Front half of the case round a toy's main drive; 200,000 a year. Datum: crank axis at the joint plane; forward and up positive, mm.

Inside:
- gears up to 10.4 radius about the crank axis and the idler axis, 12.5 up
- crank journal 12.6 across, shoulder at 12.55 forward, chamfered from 13.8 on
- 2 mm idler shaft ending at 13.7, its gear at 12.0
- upright motor, 20 × 15, from 24.5 to 49.5 up, with a boss 6 across below and one 10 across above; its two tags reach 9.8 forward at 47.3 up
- vertical 4 mm shaft from below, its gear's hub starting at −10.95; the pedestal that it stands in ends at −23.1, under the case

Screws pass at (±6.8, −15.2), (±17.2, 21.7) and (±17.2, 37).

In front:
- yoke, back face at 14.3, sliding ±4 vertically, its 13.2 wide tail reaching 42 up; it is open over the idler shaft, with a spring in the opening from 15.0 on
- slider, 1.8 thick from 16.9, with upright slots 4.65 wide, guided at (±18, 9.5) and (±18, 29); two more slots, 5.2 wide, pass the board's posts, and its upright ribs, 12.9 to 14.5 either side of the middle, reach back to 9.1
- circuit board at 25.5, holes at (±9.3, 20.5)

The journal carries 20 N, or 38 N when a child holds a limb.

One piece has to hold bearings, slider guides and board in line, so I mould it in ABS with 1.3 mm walls and a 1.5 mm flange. The journal runs directly in a 12.8 mm hole in the front wall and, short of its chamfer, bears on 1.1 mm of it: 38 N / (12.6 × 1.1) = 2.7 MPa on average, so no bush is needed. The idler shaft ends in a blind seat with a lead-in, whose boss stands 0.7 mm proud where the yoke is open.

The gear room reaches 14 mm forward but the motor pocket only 8.9 mm, so two rails carry the yoke's tail above the step. The slider rides on four 4.4 mm posts. They are over 17 mm long, so each has ribs that the slider lies on and a gusset to the case. Two 1.8 mm pegs at different heights locate the back half. Two further posts take the board.

The model, in build123d:

```python
"""Gearbox front. The crank axis lies at z = 64.5 in the joint plane, y = 0; forward is -y and up is +z."""

import math
from functools import cache
from build123d import *

FRONT = -1
SIDES = (1, -1)
CUT = Mode.SUBTRACT
THIN = 1.3
PILOT = 1.7
CLEAR = 2.5
BOSS = 4.4
PEDESTAL_TOP = 41.4
PEDESTAL_SHAFT = 4
HUB_D = PEDESTAL_SHAFT + 3
MODULE = 0.5
SHAFT = 2
PINION = 10
WHEEL = 40
CENTRES = MODULE * (PINION + WHEEL) / 2
RUNNING = 0.1
CRANK_FACE = 6.8
CRANK_W = 5.4
CRANK_Z = 64.5
IDLER_Z = CRANK_Z + CENTRES
MOTOR_Z = IDLER_Z + 12
CASE_R, CASE_FRONT, CASE_BACK, CASE_FOOT = 12.4, -14, 13, PEDESTAL_TOP + 0.05
FLANGE_X, FLANGE_T, GUIDE_X = 17.2, 1.5, 18
MOUNTS = [(s * FLANGE_X, z) for s in SIDES for z in (86.2, 101.5)]
GUIDES = [(s * GUIDE_X, z) for s in SIDES for z in (74, 93.5)]
CASE_SCREWS = [(s * 6.8, 49.3) for s in SIDES]
THROW = 4
CRANK_ANGLE = 18
JOURNAL = 12.6
YOKE_Y = CASE_FRONT - 0.3
YOKE_T = 2.4
SLIDER_T = 1.8
SLIDER_Y = YOKE_Y - YOKE_T - 0.2
RACK_BACK = -8.5
BLADE_L = 3.3
OVERLOAD_COIL = dict(wire=0.9, outer=7, active_coils=16, free_length=38, fitted_length=26)
PIN_Z = CRANK_Z + THROW * math.cos(math.radians(CRANK_ANGLE))
SPRING_LOW = PIN_Z + 5.7
SPRING_HIGH = SPRING_LOW + OVERLOAD_COIL["fitted_length"]
BOARD_Y = -25.5
BOARD_Z = 81.5
BOARD_HOLES = [(s * 9.3, 3.5) for s in SIDES]


def tan(degrees):
    return math.tan(math.radians(degrees))


def mirrored(half):
    """A whole outline from its right half."""
    return half + [(-p[0], *p[1:]) for p in reversed(half) if p[0]]


def oblong(x0, x1, z0, z1, r=0.5):
    return [(x0, z0, r), (x1, z0, r), (x1, z1, r), (x0, z1, r)]


def across(y):
    """The upright plane at depth y, drawn on in x and z."""
    return Plane.XZ.offset(-y)


def level(z):
    return Plane.XY.offset(z)


def outline(corners, inset=0.0):
    """A closed outline through corners (u, v, radius), moved inward by inset."""
    points, arcs = [Vector(c[0], c[1]) for c in corners], []
    hand = math.copysign(1, sum(points[i - 1].cross(p).Z for i, p in enumerate(points)))
    for i, p in enumerate(points):
        a, b = (p - points[i - 1]).normalized(), (points[(i + 1) % len(points)] - p).normalized()
        turn = math.atan2(a.cross(b).Z, a.dot(b)) * hand
        inward = Vector(-(a + b).Y, (a + b).X).normalized() * hand
        p = p + inward * (inset / math.cos(turn / 2))
        r = max(corners[i][2] - math.copysign(1, turn) * inset, 0.3)
        run = r * abs(math.tan(turn / 2))
        arcs.append((p - a * run, p + inward * math.copysign(r / math.cos(turn / 2) - r, turn), p + b * run))
    return Wire([e for i, arc in enumerate(arcs)
                 for e in (Edge.make_three_point_arc(*arc), Edge.make_line(arc[2], arcs[(i + 1) % len(arcs)][0]))])


def slab(corners, start, end, inset=0.0, draft=1.0, on=across):
    """An outline drawn from start to end, narrowing by its draft."""
    first = on(start) * outline(corners, inset)
    if not draft:
        return Solid.extrude(Face(first), on(end).origin - on(start).origin)
    return Solid.make_loft([first, on(end) * outline(corners, inset + abs(end - start) * tan(draft))], ruled=True)


def peg(u, v, root, tip, d, draft=0.6, on=across):
    """A round post or core pin, d across at its tip."""
    way, length = on(tip).origin - on(root).origin, abs(tip - root)
    base = Plane(on(root).from_local_coords((u, v)), z_dir=way)
    if not draft:
        return Solid.make_cylinder(d / 2, length, base)
    return Solid.make_cone(d / 2 + length * tan(draft), d / 2, length, base)


def brick(x0, x1, y0, y1, z0, z1):
    return Solid.make_box(abs(x1 - x0), abs(y1 - y0), abs(z1 - z0), Plane((min(x0, x1), min(y0, y1), min(z0, z1))))


def bosses(spots, root, tip=0, on=across):
    return [peg(u, v, root, tip, BOSS, on=on) for u, v in spots]


def pilots(spots, mouth, bottom, on=across):
    """Tapered holes that the screws form their threads in."""
    tip = PILOT + 0.05 - 2 * abs(mouth - bottom) * tan(0.6)
    return [peg(u, v, mouth + math.copysign(0.1, mouth - bottom), bottom, tip, on=on) for u, v in spots]


def funnel(u, v, mouth, way, d):
    """The lead-in of a hole at depth mouth, which runs on that way along y."""
    return peg(u, v, mouth - way * 0.1, mouth + way * 0.35, d - 0.1, 45)


SPIN_HUB_FOOT = CRANK_Z - CASE_R + THIN + 0.15
IDLER_END = CRANK_FACE + CRANK_W - 0.2
MOTOR_END = MOTOR_Z + 25
IDLER_SHAFT = 26
IDLER_SEAT = CASE_BACK - 0.7
IDLER_FLOOR = IDLER_SEAT - IDLER_SHAFT - 0.2


@cache
def case_body(side, wall=0.0):
    """Half the gearbox: the gear room and, above it, the pocket of the 130 motor."""
    start, depth = -side * 0.5 * bool(wall), CASE_FRONT if side == FRONT else CASE_BACK
    gears = mirrored([(CASE_R, CRANK_Z - CASE_R, CASE_R - 0.2), (CASE_R, MOTOR_Z + 0.1, 3)])
    motor = oblong(-11.6, 11.6, MOTOR_Z - 4, MOTOR_END + 1.5, 1.8)
    with BuildPart() as body:
        add(slab(gears, start, depth - side * wall, wall, 0.6))
        add(slab(motor, start, side * (7.6 + THIN - wall), wall, 0.6))
    return body.part


def case_seats():
    """Seats that the two halves share: the pedestal's shaft and the motor's two bosses."""
    return [peg(0, 0, z0, z1, d, 0, level) for z0, z1, d in ((CASE_FOOT - 1, SPIN_HUB_FOOT, PEDESTAL_SHAFT + RUNNING),
                                                              (MOTOR_Z - 2, MOTOR_Z + 1, 6.1), (MOTOR_END - 1, MOTOR_END + 3, 10.1))]


def case_half(side):
    half = brick(-30, 30, 0, side * 30, 30, 130)
    with BuildPart() as case:
        add(case_body(side))
        add(slab(oblong(-GUIDE_X - 3.6, GUIDE_X + 3.6, 71, 105, 2), 0, side * FLANGE_T, draft=0))
        add(slab(oblong(-10, 10, 46.3, 58, 2.5), 0, side * FLANGE_T, draft=0))
        add(case_body(side, THIN), mode=CUT)
        add(peg(0, 0, CASE_FOOT, SPIN_HUB_FOOT - 0.5, HUB_D, 0, level) & half)
        add(peg(0, 0, SPIN_HUB_FOOT - 0.3, SPIN_HUB_FOOT + 1, HUB_D + 0.6, 0, level), mode=CUT)
        add(slab(oblong(-11, 11, MOTOR_Z - 1.26, MOTOR_Z - 0.05, 0.3), side * 8, 0, draft=0.5))  # shelf under the motor
        add(case_seats() + [peg(x, z, -3, 3, CLEAR, 0) for x, z in MOUNTS], mode=CUT)
    return case.part


CASE_DOWELS = [(s * (FLANGE_X - 2), z) for s, z in ((1, 80.5), (-1, 81.5))]
BOARD_POSTS = [(x, BOARD_Z + y) for x, y in BOARD_HOLES]
GUIDE_SEAT, GUIDE_TOP = SLIDER_Y + 0.1, SLIDER_Y - SLIDER_T - 0.1
YOKE_TOP = SPRING_HIGH + BLADE_L + 3

inner, seat, floor = CASE_FRONT + THIN, -IDLER_END - 0.15, IDLER_FLOOR
with BuildPart() as case:
    add(case_half(FRONT))
    add(bosses(GUIDES, -1, GUIDE_TOP + 0.3) + [peg(x, z, GUIDE_TOP + 0.3, GUIDE_TOP, BOSS - 0.6, 45) for x, z in GUIDES])
    for x, z in GUIDES:  # the slider lies on each post's ribs; a gusset ties the post to the case
        add(slab(oblong(x - 3, x + 3, z - 0.8, z + 0.8, 0.3), GUIDE_SEAT, -1, draft=-0.5))
        add(slab(oblong(math.copysign(CASE_R - 1.1, x), x, z - 0.5, z + 0.5, 0.3), RACK_BACK + 1, -1, draft=-0.5))
    add([slab(oblong(s * 4.2, s * 5.4, MOTOR_Z - 0.5, YOKE_TOP, 0.3), CASE_FRONT, -8.5, draft=-0.6) for s in SIDES])  # rails under the yoke's tail
    add(bosses(BOARD_POSTS, CASE_FRONT + 0.5, BOARD_Y))
    add([peg(x, z, -1, 1.3, 1.8, 0) for x, z in CASE_DOWELS])
    add([peg(0, IDLER_Z, inner - 0.3, seat, 3.9), peg(0, IDLER_Z, CASE_FRONT + 0.3, floor - 0.8, 3.9)])
    add([peg(0, IDLER_Z, seat + 1, floor, SHAFT + 0.02, 0), peg(0, CRANK_Z, inner + 1, CASE_FRONT - 1, JOURNAL + 2 * RUNNING, 0)], mode=CUT)
    add(funnel(0, IDLER_Z, seat, FRONT, SHAFT + 0.02), mode=CUT)
    add(pilots(GUIDES, GUIDE_TOP, GUIDE_TOP + 8) + pilots(BOARD_POSTS, BOARD_Y, BOARD_Y + 8), mode=CUT)
    add([peg(x, z, -3, 1, CLEAR, 0) for x, z in CASE_SCREWS], mode=CUT)
    add(slab(oblong(-6.5, 6.5, MOTOR_END - 4.5, MOTOR_END - 0.4), -7, -10, draft=0), mode=CUT)  # for the motor's tags

result = case.part
```
